The user of a leg trainer holds a small corded handset, and this is its lower shell. Measure from the cord end along the handset, with the joint to the upper shell at height 0. The upper shell's rim is 36 wide from 18 to 38, widens to 48 between 94 and 104, narrows to 36 near the far end at 132, and is rounded at both ends. A circuit board 1.6 thick lies centred on the joint. It has 2.4 mm holes on the centre line at 25, 68 and 114, under bosses of the upper shell with 1.7 mm pilots. The cord, 4 in diameter, enters through a sleeve of 6 mm, half in each shell, and runs under the board to a socket at 45. Loads are a hand's grip and key presses, indoors. Yearly need is 3,000.

Two jobs meet here: a shape that suits a palm, and three points that clamp the board. ABS, injection moulded at 2 mm wall and 1.5° draft, gives both in one piece with no slides.

The width follows the upper rim. The depth is free, and runs from 11.5 at the narrow waist to 16 under the wide head. Even at the waist that leaves 8.7 mm beneath the board, enough for the 4 mm cord.

Bosses rise to 0.8 below the joint, where the board's underside lies, so each screw clamps shell, board and upper boss together. The heads sit in wells of 4.8 mm, on a floor 2 mm thick. A 2.2 × 9.5 screw then has 5.9 mm left for the upper boss. The boss walls are 1.3 mm, thinner than the shell, to limit sink marks. The wells widen by 1° toward the outside, the way the mould opens. Half of the 6 mm cord hole lies in the rim.

CAD program (CadQuery, mm):

```python
"""Handset bottom."""

import math
import cadquery as cq

BOARD_T = 1.6
HANDSET_ROWS = [(0, -17, 17, -13, 10, (4, 3), 0), (18, -18, 18, -13, 10.5, (5, 3), 0), (38, -18, 18, -11.5, 10.5, (5, 3), 0), (70, -22, 22, -13, 10.5, (5, 3), 0),
                (94, -24, 24, -16, 10.5, (5, 3), 0), (104, -24, 24, -16, 10.5, (5, 3), 0), (112, -22, 22, -15, 10, (5, 3), 0), (118, -19, 19, -14.5, 9, (4, 3), 0),
                (132, -18, 18, -14, 8, (4, 3), 0)]
HANDSET_DOMES = (13, 12)
HANDSET_WALL, HANDSET_CORD_HOLE = 2, 6
HANDSET_SCREWS = (25, 68, 114)
HANDSET_CLEAR = 2.4
HANDSET_WELL = 4.8


def tan(degrees):
    return math.tan(math.radians(degrees))


def cone(diameter, z0, z1, draft):
    """A round boss or pin with that diameter at z0, which narrows by the draft toward z1."""
    points = [(0, z0), (diameter / 2, z0), (diameter / 2 - abs(z1 - z0) * tan(draft), z1), (0, z1)]
    return cq.Workplane("XZ").polyline(points).close().revolve(360, (0, 0), (0, 1))


def section(x, y0, y1, z0, z1, n, mid, slope):
    """The lower side of the outline across X at x. n: 2 an ellipse, 6 nearly square. It leans in from the parting by slope, the draft."""
    y, half = (y0 + y1) / 2, (y1 - y0) / 2
    high, power = z0 - mid, n[1]
    lean = min(slope * abs(high), 0.6 * half)
    turns = [k * math.pi / 400 for k in range(401)]
    rise = [abs(math.sin(t)) ** (2 / power) if 0 < k < 400 else 0 for k, t in enumerate(turns)]
    fine = [cq.Vector(x, y + (half - lean * r) * math.copysign(abs(math.cos(t)) ** (2 / power), math.cos(t)), mid + high * r) for t, r in zip(turns, rise)]
    run = [0]
    for a, b in zip(fine, fine[1:]):
        run.append(run[-1] + (b - a).Length)
    points = [fine[0]]
    for k in range(1, 12):
        s = run[-1] * k / 12
        i = max(j for j in range(400) if run[j] <= s)
        points.append(fine[i] + (fine[i + 1] - fine[i]) * ((s - run[i]) / (run[i + 1] - run[i])))
    points.append(fine[-1])
    ways = [cq.Vector(0, -lean, way * high).normalized() * (run[-1] / 12) for way in (1, -1)]
    curve = cq.Edge.makeSpline(points, tangents=ways, parameters=list(range(13)), scale=False)
    return cq.Wire.assembleEdges([curve, cq.Edge.makeLine(cq.Vector(x, y0, mid), cq.Vector(x, y1, mid))])


def dome(row, depth):
    """Rows that close an end over that depth."""
    x, y0, y1, z0, z1, n, mid = row
    return [(x + depth * (1 - math.sqrt(1 - f * f)), y0 * f, y1 * f, z0 * f, z1 * f, n, mid) for f in (0.12, 0.2, 0.3, 0.4, 0.5, 0.6, 0.7, 0.8, 0.87, 0.93, 0.97, 0.99, 1)]


def even(rows):
    """Rows at even steps, on curves that pass through the given ones and never overshoot them: a loft through uneven sections bulges."""
    flat = [(*r[:5], *r[5], r[6]) for r in rows]
    steps = [math.hypot(b[0] - a[0], max(abs(v - u) for u, v in zip(a[1:5], b[1:5]))) for a, b in zip(flat, flat[1:])]
    rates = [[(v - u) / h for u, v in zip(a, b)] for a, b, h in zip(flat, flat[1:], steps)]
    slopes = [rates[0], *([2 * p * q / (p + q) if p * q > 0 else 0 for p, q in zip(a, b)] for a, b in zip(rates, rates[1:])), rates[-1]]
    out, count = [], 36
    for i in range(count):
        s, k = i * sum(steps) / (count - 1), 0
        while k < len(steps) - 1 and s > steps[k]:
            s, k = s - steps[k], k + 1
        t, h = s / steps[k], steps[k]
        r = [(1 + 2 * t) * (1 - t) ** 2 * a + t * (1 - t) ** 2 * h * p + t * t * (3 - 2 * t) * b + t * t * (t - 1) * h * q for a, b, p, q in zip(flat[k], flat[k + 1], slopes[k], slopes[k + 1])]
        out.append((*r[:5], (r[5], r[6]), r[7]))
    return out


def neighbours(rows):
    return [(rows[max(k - 1, 0)], rows[min(k + 1, len(rows) - 1)]) for k in range(len(rows))]


def handset_loft(wall=0, draft=1.5):
    """What lies below the parting. With a wall: the room inside, which reaches 1 past the parting."""
    rows = [(r[0], *(r[i] + wall * math.hypot(1, (b[i] - a[i]) / (b[0] - a[0])) * (1 if i % 2 else -1) for i in range(1, 5)), *r[5:])
            for r, (a, b) in zip(HANDSET_ROWS, neighbours(HANDSET_ROWS))]
    for way, depth in zip((1, -1), HANDSET_DOMES):
        first, *rest = rows[::way]
        rows = (dome((first[0] + way * wall, *first[1:]), way * (depth - wall)) + rest)[::way]
    rows = [(*r[:6], r[6] + bool(wall)) for r in even(rows)]
    steep = [min(math.hypot(1, (b[2] - a[2]) / (b[0] - a[0])), 4) for a, b in neighbours(rows)]
    return cq.Workplane(obj=cq.Solid.makeLoft([section(*r, tan(draft) * s) for r, s in zip(rows, steep)]))


HANDSET_POSTS = [(x, 0) for x in HANDSET_SCREWS]
HANDSET_SCREW_SEAT = -BOARD_T / 2 - HANDSET_WALL


def at_posts(part):
    return cq.Workplane("XY").pushPoints(HANDSET_POSTS).eachpoint(lambda loc: part.val().moved(loc))


def handset_cord_hole():
    return cq.Workplane("YZ", origin=(-2, 0, 0)).circle(HANDSET_CORD_HOLE / 2).extrude(8)


def handset_bottom_bosses():
    return handset_loft(HANDSET_WALL / 2).intersect(at_posts(cone(HANDSET_WELL + 2.6, -BOARD_T / 2, -20, -1)))


shell = (
    handset_loft()
    .cut(handset_loft(HANDSET_WALL))
    .union(handset_bottom_bosses())
    .cut(at_posts(cone(HANDSET_WELL, HANDSET_SCREW_SEAT, -17, -1)))
    .cut(at_posts(cone(HANDSET_CLEAR, -BOARD_T / 2, HANDSET_SCREW_SEAT, 0)))
    .cut(handset_cord_hole())
)

result = shell
```
